Between the two hub plates of a cargo drone, eight short walls stand in the gaps between the arms and keep loops of cable inside. Each must:

1. stand upright between plates whose inner faces are 60 mm apart and whose outer faces are 66 mm apart;
2. locate in two slots in each plate, 20.2 by 2.2 mm, centred 28 mm to either side of the wall's middle;
3. stay within the 150 mm that is free between neighbouring arm tubes;
4. drop in from above and be held once the upper plate is on, with nothing to tighten;
5. bear only handling loads, and be light.

The aircraft works outdoors. 400 walls a year.

Since the plates already trap the wall, tabs are all the fixing it needs. I laser it flat from 2 mm 7075; there is no bend and no thread. Bare 7075 corrodes outdoors, so the wall is anodised black after cutting.

The body is 120 mm long and 59.8 mm high, so the spacers between the plates set their distance and the wall never props them apart. Two 20 mm tabs on each long edge bring the height to 65.8 mm. That is 0.2 mm less than the plates measure over their outer faces, so nothing stands proud.

Handling loads leave plenty of metal to spare. Four upright slots, 42 by 20 mm with round ends, take out about 42% of the body. What remains is a frame with 8 mm webs between the slots and at both ends, and almost 9 mm above and below.

The model, in FreeCAD:

```python
"""Side panel, drawn lying flat: x runs along the wall, y is its height and z its thickness."""

import FreeCAD as App
import Part
from FreeCAD import Vector

PLATE_T = 3
HUB_HALF = 30  # half the gap between the plates
HUB_FACE = HUB_HALF + PLATE_T
PANEL_W = 120
PANEL_T = 2
TAB_W = 20
TAB_AT = 28
TAB_PLAY = 0.2


def centred_box(x, width, height):
    return Part.makeBox(width, height, PANEL_T, Vector(x - width / 2, -height / 2, 0))


def upright_slot(x, length, width):
    r = width / 2
    h = length / 2 - r
    wire = Part.Wire([
        Part.LineSegment(Vector(x + r, -h, 0), Vector(x + r, h, 0)).toShape(),
        Part.Arc(Vector(x + r, h, 0), Vector(x, h + r, 0), Vector(x - r, h, 0)).toShape(),
        Part.LineSegment(Vector(x - r, h, 0), Vector(x - r, -h, 0)).toShape(),
        Part.Arc(Vector(x - r, -h, 0), Vector(x, -h - r, 0), Vector(x + r, -h, 0)).toShape(),
    ])
    return Part.Face(wire).extrude(Vector(0, 0, PANEL_T))


panel = centred_box(0, PANEL_W, 2 * HUB_HALF - TAB_PLAY)
tabs = [centred_box(x, TAB_W, 2 * HUB_FACE - TAB_PLAY) for x in (TAB_AT, -TAB_AT)]
panel = panel.multiFuse(tabs).removeSplitter()
for x in (-42, -14, 14, 42):
    panel = panel.cut(upright_slot(x, 42, 20))

result = panel
Part.show(result)
```
